The vertical axis of a garden robot hangs on a turning Tr8 x 8 screw, and this part ties the screw's nut to the carriage plate. The screw runs upright, 11.5 mm from the plate's face; its standard acetal nut has a body of 10.2 mm, a flange of 22 x 3.5 mm, and holes for M3 on a 16 mm circle, and the 5 mm plate has two 5.5 mm holes 21 mm apart, level, one on each side of the screw. Lifting presses the nut down with up to 115 N, driving down pushes it up with 25 N, and a cable chain passes 29 mm from the plate; it works in damp and dust, and 1,000 are made a year.

The larger force acts downward, so the nut's flange rests on the block's top and 115 N needs no screw. Two M3 screws in tapped holes 10 mm deep hold it against the 25 N upward.

The block is acetal, sawn from bar and milled, 36 x 22 x 23 mm. The last figure is its depth from the plate: it supports the whole flange and leaves 6 mm to the passing chain. A 10.3 mm bore takes the nut's body.

M5 screws come through the plate into locknuts sunk in two pockets. The pockets are 8.2 mm wide, so an 8 mm nut cannot turn, and their floors are 4.5 mm thick. A 16 mm screw then reaches just through the nut.

The price of the close hole pitch is a wall of only 1.25 mm between each pocket and the bore. The flange does not rest on that wall alone: 4.5 mm of full material lies above the pockets.

The model, in CadQuery:

```python
"""Nut block."""

import cadquery as cq

CELL = 20
PLATE = 5
M5_CLEAR = 5.5
LEAD_IN = 0.3
BEARING_W = 5
SHIM_T = 1
HUB = BEARING_W + SHIM_T / 2  # from the middle of a carriage wheel to its bearing's face; the screw stands as far from the plate as the wheels' middles
SPACER_L = 6
BEAM_Y = 1.5 * CELL + PLATE + CELL / 2
SLIDE_FRONT = BEAM_Y + HUB + SPACER_L
SLIDE_BACK = SLIDE_FRONT + PLATE
MAST_Y = SLIDE_BACK + SPACER_L + HUB
NUT_BLOCK = (36, 22, 23)
NUT_BLOCK_PITCH = 21
NUT_POCKET = (8.2, 13)
NUT_POCKET_R = 2.5
NUT_FLOOR = 4.5
LEAD_NUT_PCD = 16
LEAD_NUT_BORE, LEAD_NUT_THREAD = 10.3, 10
FROM_BASE = (True, True, False)

LEAD_NUT_SEAT = (0, -NUT_BLOCK[1] / 2, MAST_Y - SLIDE_BACK)


def make_nut_block():
    """Sits on the plate at z = 0; the leadscrew runs along y, and the block's top, under the nut's flange, is its -y face. The shop has no four-start tap, so the screw's own flange nut sits in the bore"""
    pockets = (
        cq.Workplane("XY")
        .workplane(offset=NUT_FLOOR)
        .rarray(NUT_BLOCK_PITCH, 1, 2, 1)
        .rect(*NUT_POCKET)  # keeps a locknut from turning
        .extrude(NUT_BLOCK[2])
        .edges("|Z")
        .fillet(NUT_POCKET_R)
    )
    block = (
        cq.Workplane("XY")
        .box(*NUT_BLOCK, centered=FROM_BASE)
        .cut(pockets)
        .faces("<Z")
        .workplane(origin=(0, 0, 0))
        .rarray(NUT_BLOCK_PITCH, 1, 2, 1)
        .hole(M5_CLEAR)
    )
    block = block.faces("<Y").workplane(origin=LEAD_NUT_SEAT).hole(LEAD_NUT_BORE)
    block = block.faces("<Y").edges("%CIRCLE").chamfer(LEAD_IN)
    return (
        block.faces("<Y")
        .workplane(origin=LEAD_NUT_SEAT)
        .rarray(1, LEAD_NUT_PCD, 1, 2)
        .hole(3, LEAD_NUT_THREAD)
    )


result = make_nut_block()
```
